Closes a microphone's rear and takes the forces of its plugs. Origin: body axis, panel's inner face; x across, y up, z to the rear.

- Housing: seat 50.1 across at the lip, widening to 50.2 at z = -2; behind it a lip with a 46.4 opening, its face at z = 1.2.
- Chassis: two rails at x = ±18 end at z = -11.6. Beside their ends, screw seats face up at y = -1.3, with pilots for 2.2 mm screws at z = -7.6.
- XLR plug at (0, 6.4): nose 21.8; 2.5 mm screws at (-9.9, 16.3) and (9.9, -3.5). Its body fills x = ±12.5 behind the panel.
- Headphone jack at (-13.5, -10.9): nose 6, held by a nut.
- USB shell at (15.2, -9.65): 7.5 x 2.5, mouth at z = 1.6.
- Loads on the XLR plug: 40 N in or out, 20 N down.
- Must conduct, as part of the screen.
- 100,000 a year.

Zinc, pressure die cast, gives the face, its rim and the arms to the rails in one conducting piece. It is painted black outside, with masked areas.

The face is 1 mm thick and 49.8 across, with a skirt 2 mm deep that sits in the housing's seat with 0.4 mm of play, as both narrow by 0.1 mm toward the rear. It shares a downward pull with the lugs. The USB mouth stands 0.6 proud of this thin face, so a cable's plug seats fully.

Two lugs, 1.6 mm thick at their tips, reach 11.6 mm forward and butt on the rails, which take a push. Screws through 2.6 mm holes take a pull. The XLR's axis lies 6.9 mm above the lugs' middle, so 40 N also bends them by about 0.28 N·m. A 1.3 mm gusset on each lug rises to y = 16.5 at the face to resist that. The gussets stand just outside the XLR body, and the lugs are drafted toward their tips.

The part in CadQuery (millimetres):

```python
"""Rear panel. Carries the sockets' loads: its lugs butt on the rails and are screwed to them, and its skirt sits in the housing."""

import math
import cadquery as cq

SMALL_HOLE = 2.6
LARGE_HOLE = 3
PANEL_D, PANEL_T, PANEL_Z = 49.8, 1, 73.6
SKIRT_L = 2
LUG_W, LUG_T, LUG_DRAFT, LUG_SCREW_Z, GUSSET_T, GUSSET_Y = 5.2, 1.6, 0.8, 66, 1.3, 16.5  # the panel's lugs, screwed to the rails
XLR_Y = 6.4
XLR_HOLE = 22
XLR_SCREWS = 9.9
JACK_X = -13.5
JACK_Y = -10.9
JACK_HOLE = 6.5
USB_X, USB_H, USB_WINDOW = 15.2, 2.5, (9, 3.6)
BOARD_T = 1.6
BOARD_Y = -6.8
RAIL_X = 18
RAIL_Y = -1.3
RAIL_END = 62
USB_Y = BOARD_Y - BOARD_T - USB_H / 2
LUG_SCREWS = [(x, LUG_SCREW_Z) for x in (-RAIL_X, RAIL_X)]
LUG_SLOPE = math.tan(math.radians(LUG_DRAFT))
REAR_SCREWS = [(-XLR_SCREWS, XLR_Y + XLR_SCREWS), (XLR_SCREWS, XLR_Y - XLR_SCREWS)]


def panel_lugs():
    """The rear panel's two lugs with their gussets; z = 0 is the panel's back"""
    reach = PANEL_Z - RAIL_END
    spread = 2 * reach * LUG_SLOPE
    mid_y = RAIL_Y + LUG_T / 2
    lug = (
        cq.Workplane("XY", origin=(RAIL_X - GUSSET_T / 2, mid_y, -reach))
        .rect(LUG_W + GUSSET_T, LUG_T)
        .workplane(offset=reach)
        .rect(LUG_W + GUSSET_T + spread, LUG_T + spread)
        .loft()
    )
    gusset = (
        cq.Workplane("XY", origin=(RAIL_X - (LUG_W + GUSSET_T) / 2, mid_y, -reach))
        .rect(GUSSET_T, RAIL_Y + LUG_T + 0.5 - mid_y, centered=(True, False))
        .workplane(offset=reach)
        .rect(GUSSET_T + spread, GUSSET_Y - mid_y, centered=(True, False))
        .loft()
    )
    return lug.union(gusset).mirror("YZ", union=True)


r = PANEL_D / 2
panel = (
    cq.Workplane("XZ")
    .polyline([(0, 0), (r - 1, 0), (r - 0.95, -SKIRT_L), (r, -SKIRT_L), (r - 0.05, PANEL_T), (0, PANEL_T)])
    .close()
    .revolve(360, (0, 0, 0), (0, 1, 0))
)
panel = panel.edges("%CIRCLE").edges(cq.selectors.RadiusNthSelector(0)).fillet(0.4)
panel = panel.edges("%CIRCLE").edges(">Z").fillet(0.3)
panel = panel.union(panel_lugs())

lug_holes = (
    cq.Workplane("XZ", origin=(0, RAIL_Y, -PANEL_Z))
    .pushPoints(LUG_SCREWS)
    .circle(SMALL_HOLE / 2)
    .extrude(1.5 * LUG_T, both=True)
)
openings = (
    cq.Workplane("XY")
    .pushPoints([(0, XLR_Y)])
    .circle(XLR_HOLE / 2)
    .pushPoints(REAR_SCREWS)
    .circle(LARGE_HOLE / 2)
    .pushPoints([(JACK_X, JACK_Y)])
    .circle(JACK_HOLE / 2)
    .pushPoints([(USB_X, USB_Y)])
    .slot2D(*USB_WINDOW)
    .extrude(PANEL_T)
)

result = panel.cut(lug_holes).cut(openings)
```
